A small soccer robot needs a cover over the open front of its chest, to keep grass, fingers and the ball off the electronics; separate 8 mm rods ahead of it take the falls. From a point midway between the hips, x forward and z up, its neighbours are two 2 mm side frames with inner faces at y = ±68, whose front edges rise at x = 48 to z = 164 and then lean back to x = 28.5 at z = 209. Each frame has M3 clearance holes at x = 41, z = 112 and 155, and a deck tab with its front at x = 28 has M3 nuts at y = ±19, z = 201. The rods run fore and aft at y = ±56, at z = 203 and z = 67, and a battery tray behind reaches x = 47. Five are needed a year, for indoor use.

The cover has to follow a bent front edge and take screws from two directions, yet carries no fall. At five a year I sinter it from PA12, which forms walls, bosses and seats in one piece without a mould.

The wall is 2 mm thick and lies 1 mm ahead of the battery tray. It is 140 mm wide, so it covers the frames' edges, and leans back above z = 165 with them. Two ribs, 5 mm deep, stiffen the flat part.

The side screws need thread in plastic, so four bosses of 10 mm stand against the frames, each with a hole for a heat-set M3 insert. At the top the wall slopes, so two pads give the screw heads upright seats, 5 mm ahead of the deck tab.

Slots 10 mm wide, open at the top, let the cover pass the upper rods. The lower corners are cut away and clear the lower ones. A groove 0.5 mm deep crosses the brow.

CAD program (OpenSCAD, mm):

```openscad
// Chest guard.

$fn = 96;
eps = 0.01;

SHEET = 2;
BUTTON_HEAD_D = 5.7;  // M3, ISO 7380
FRAME_HOLE = 3.6;  // for M3 where the thread lies across a bend
INSERT_D = 4;
INSERT_L = 4;

LEG_FLANGE = 17;  // Z of the mounting faces
LEG_FACE = 24;  // Z of the horn's and the idler's face
FORK_H = 40;
HUB_T = 5;  // from the hip fork to the yaw horn
YAW_Z = FORK_H + HUB_T + LEG_FACE;
PELVIS_TOP = YAW_Z - LEG_FLANGE;
SIDE_Y = 68;
CHEST_X = 50;
DECK_Z = 207;
DECK_FRONT = 28;
DECK_TOP = DECK_Z + SHEET;
CREASE_Z = 165;
BROW_X = 31;
GUARD_T = 2;
GUARD_HALF = [[30, 53], [47, 86], [SIDE_Y + SHEET, 102], [SIDE_Y + SHEET, DECK_TOP]];
BROW_SCREWS = [[19, 201], [-19, 201]];
BROW_SEAT = 33;
BROW_SEAM = [196, 0.8, 0.5];  // height, width, depth
GUARD_SCREWS = [[41, 112], [41, 155]];
GUARD_BOSS = [10, 7];
SIDE_BOTTOM = 91;
HOOP_D = 8;
HOOP_Y = 56;

inner = CHEST_X - GUARD_T;
half = SIDE_Y + SHEET;
boss_d = GUARD_BOSS[0];
boss_l = GUARD_BOSS[1];

// A round end about the origin, with a shank along X.
module lug(radius, length) {
    circle(radius);
    translate([0, -radius]) square([length, 2 * radius]);
}

module slot(length, width) {
    hull()
        for (side = [1, -1])
            translate([0, side * (length - width) / 2]) circle(d = width);
}

module side_profile() {
    polygon([
        [CHEST_X, PELVIS_TOP], [CHEST_X, CREASE_Z], [BROW_X, DECK_TOP],
        [BROW_X - GUARD_T - 0.2, DECK_TOP], [inner, CREASE_Z - 0.5], [inner, PELVIS_TOP]
    ]);
}

module front_profile() {
    difference() {
        polygon(concat(
            GUARD_HALF,
            [for (i = [len(GUARD_HALF) - 1 : -1 : 0]) [-GUARD_HALF[i][0], GUARD_HALF[i][1]]]
        ));
        for (side = [1, -1])
            translate([side * HOOP_Y, DECK_TOP]) slot(28, HOOP_D + 2);
    }
}

module shell() {
    intersection() {
        rotate([90, 0, 0])
            linear_extrude(2 * half + 2 * eps, center = true) side_profile();
        rotate([90, 0, 90])
            linear_extrude(CHEST_X + eps) front_profile();
    }
}

// Places children on both side walls, with +Z pointing inwards.
module at_guard_screws() {
    for (m = [0, 1])
        mirror([0, m, 0])
            for (p = GUARD_SCREWS)
                translate([p[0], SIDE_Y, p[1]]) rotate([90, 0, 0]) children();
}

// Places children at the brow screws, with +Z pointing forwards.
module at_brow_screws(x) {
    for (p = BROW_SCREWS)
        translate([x, p[0], p[1]]) rotate([90, 0, 90]) children();
}

module brow_seam() {
    height = BROW_SEAM[0];
    wide = BROW_SEAM[1];
    deep = BROW_SEAM[2];
    slope = (CHEST_X - BROW_X) / (DECK_TOP - CREASE_Z);
    translate([CHEST_X - slope * (height - CREASE_Z), 0, height])
        rotate([0, -atan(slope), 0])
            cube([2 * deep, 2 * half + 2, wide], center = true);
}

difference() {
    union() {
        shell();

        // bosses for four heat-set inserts
        at_guard_screws()
            linear_extrude(boss_l) lug(boss_d / 2, inner + 1 - GUARD_SCREWS[0][0]);

        at_brow_screws(DECK_FRONT)
            cylinder(d = boss_d, h = BROW_SEAT - DECK_FRONT);

        // ribs
        for (y = [24, -24])
            translate([inner - 5, y - GUARD_T / 2, SIDE_BOTTOM + 14])
                cube([5 + GUARD_T / 2, GUARD_T, CREASE_Z - SIDE_BOTTOM - 16]);
    }

    at_guard_screws()
        translate([0, 0, -eps]) cylinder(d = INSERT_D, h = INSERT_L + 1.5 + eps);

    brow_seam();

    at_brow_screws(BROW_SEAT)
        cylinder(d = BUTTON_HEAD_D + 1, h = boss_l);
    at_brow_screws(0)
        cylinder(d = FRAME_HOLE, h = CHEST_X + 1);
}
```
